A flat sheet cover closes one side of a robot's forearm, over a belt and a cable plug. This part seals the joint against grinding dust and splashes.

Distances run forward from the cover's rear edge, and sideways from its centre line:
- The cover is 197 mm long and 57.4 mm wide, with its front corners slightly cut.
- Its studs hold it 1 mm off the machined cheek.
- Two rear studs, 6 mm across, stand at 32.5 mm, 20 mm to each side. A third stands at 123 mm on the centre line.
- The cheek is open for the plug from 4 to 26 mm, 25 mm to each side, and on to 31 mm within 13 mm of the centre line. For belt and pivot it is open from 53 to 193.5 mm, up to 21.5 mm to each side.
- Four M4 holes for a motor's bolts come through the cheek, at 43.8 and 93.3 mm, 24.8 mm to each side.
- It must stay with the cover when a fitter takes that off, and seal again afterwards.
- The sheet is thin, so it can't be pressed hard.

Thin sheet with three studs bows if the seal pushes back, so the gasket is soft closed-cell foam. It is 1.5 mm thick and squeezed to the 1 mm gap, a third of its thickness. That takes up unevenness and recovers when the cover comes off.

The outline is the cover's own. Two openings, both 50 mm wide with rounded corners, leave belt, pivot and plug free. The rim round them is 3.5 to 4 mm wide. A bridge 27 mm wide remains between them. At its middle it overhangs the plug's opening in the cheek by 5 mm, which does no harm inside the seal. Outside the four bolt holes, 2 mm of foam still bears on the cheek.

The bridge carries holes for the two rear studs. They are 6 mm, the size of the studs, and hang the gasket on the cover. But they hold only its rear. The front loop reaches 144 mm past the bridge on rims 3.7 mm wide, and its own weight bends such soft foam by several times that width. On the studs alone it sags off its seat when the cover goes back on. So the foam is ordered with a self-adhesive face toward the cover, which holds it all round. Its liner is peeled off before the gasket goes over the studs onto the clean cover. The face toward the cheek is bare, so the gasket comes away with the cover. The third stud stands inside the large opening and needs no hole.

A steel-rule die cuts it from strip in one stroke. Such a die is cheap enough for 1,500 a year.

The model, in build123d:

```python
"""Service gasket. It hangs on the cover's two rear studs, and sticks to the cover all round.

Forward is -x: the cover's rear edge lies at x = -270, its centre line at z = 0, and the cheek at y = -39.
"""

from types import SimpleNamespace as Sizes
from build123d import *

FOREARM_LENGTH = 442  # from the elbow's axis to the wrist's
WRIST_X = -FOREARM_LENGTH
HEAD_R = 13
HEAD = [(-270, 34), (-309, 42), (-421, 42), (-467, 27)]
SERVICE_Y = -39
SERVICE_Z = HEAD[1][1] - HEAD_R
FOAM_T = 1.5
SERVICE_STUDS, STUD = [(-393, 0), (-302.5, -20), (-302.5, 20)], (6, 10)
PLUG_ROOM_X = (-296, -274)
PLUG_ROOM_Z = 25
BELT_PITCH = 3
PULLEY_TEETH = 20
TWIST_BELT = 267
TWIST_MOTOR = Sizes(x=WRIST_X + (TWIST_BELT - PULLEY_TEETH * BELT_PITCH) / 2, y=-26, flange=60, thick=7, length=78, pilot=50, pcd=70)
TRUNNION = Sizes(back=-35.5, seat=-33, tip=-13, flange=42, pilot=29, pcd=36, screws=range(80, 300, 50))


def outline(points, radius=0):
    """A polygon with rounded corners."""
    if sum(a[0] * b[1] - a[1] * b[0] for a, b in zip(points, [*points[1:], points[0]])) < 0:
        points = points[::-1]
    with BuildSketch() as s:
        Polygon(*points, align=None)
        if radius:
            fillet(s.vertices(), radius)
    return s.sketch


def oblong(u, v, radius=0):
    return outline([(u[0], v[0]), (u[1], v[0]), (u[1], v[1]), (u[0], v[1])], radius)


def side_plane(y):
    """Sketches on it read (x, z); it looks toward -y."""
    return Plane.XZ.offset(-y)


BELT_ROOM_R = 14.5


def head_outline():
    return outline(HEAD + [(x, -z) for x, z in HEAD[::-1]])


def service_outline():
    with BuildSketch() as s:
        add(head_outline())
        add(oblong((HEAD[-1][0], HEAD[0][0]), (0.3 - SERVICE_Z, SERVICE_Z - 0.3), 1), mode=Mode.INTERSECT)
    return s.sketch


with BuildPart() as p:
    with BuildSketch(side_plane(SERVICE_Y)):
        add(service_outline())
        for x in ((WRIST_X - TRUNNION.flange / 2 - 0.5, TWIST_MOTOR.x + BELT_ROOM_R + 1), PLUG_ROOM_X):
            add(oblong(x, (-PLUG_ROOM_Z, PLUG_ROOM_Z), 6), mode=Mode.SUBTRACT)
        with Locations(*SERVICE_STUDS[1:]):
            Circle(STUD[0] / 2, mode=Mode.SUBTRACT)
    extrude(amount=FOAM_T)  # the face this ends in, toward the cover, is self-adhesive

result = p.part
```
